In a motor's stator, two coils share each slot. In six of the twelve slots they belong to different phases of a 200 V drive and need a barrier between them. Measure radii from the motor's axis and z from the front end of the 40 mm iron core.

- On its centre line the slot's wide part runs from radius 17.6 to 25.9 mm.
- The coils come within 0.4 mm of each other at the slot's narrow end.
- They run straight to 1 mm beyond the iron at both ends, then round away from each other.
- For potting, the stator stands front end down on a tool floor at z -5.1. The barrier must not slide down before the resin sets.
- The winding reaches about 115 °C.
- 600,000 a year.

The gap decides the form: with 0.4 mm between coils, only a film fits. Polyester of 0.25 mm goes in with room for resin on both faces and suits a winding at 115 °C. A plain rectangle can be cut from sheet on a steel-rule die without waste between pieces.

It is 6.6 mm wide, from radius 18.7 to 25.3, so it parts the coils over nearly their whole depth and touches neither end of the slot.

The length is 46.1 mm. At the front it stands on the potting tool's floor, which keeps it from sliding down without a stop or glue. At the rear it ends 1 mm beyond the iron, where the coils begin to curve apart.

CAD program (CadQuery, mm):

```python
"""Phase separator.

x is the radius from the motor's axis; z = 0 is the middle of the film's length, 17.95 behind the core's front end.
STACK_Z and RESIN_Z count from the motor's mounting face, 18 in front of the core.
"""

import cadquery as cq

SHEET_T = 0.5
SHEETS = 80
STACK_Z = 18
STACK_L = SHEETS * SHEET_T
STACK_END = STACK_Z + STACK_L
LINER_T = 0.25
SADDLE_T = 1
END_TURN = 3.5
SEPARATOR_R = (18.7, 25.3)  # film between neighbouring coils of two phases
RESIN_COVER = 0.6


def middle(span):
    return (span[0] + span[1]) / 2


def width(span):
    return span[1] - span[0]


RESIN_Z = STACK_Z - SADDLE_T - END_TURN - RESIN_COVER
SEPARATOR_L = STACK_END + SADDLE_T - RESIN_Z  # it stands on the potting tool's floor

separator = (
    cq.Workplane("XY")
    .center(middle(SEPARATOR_R), 0)
    .box(width(SEPARATOR_R), LINER_T, SEPARATOR_L)
)

result = separator
```
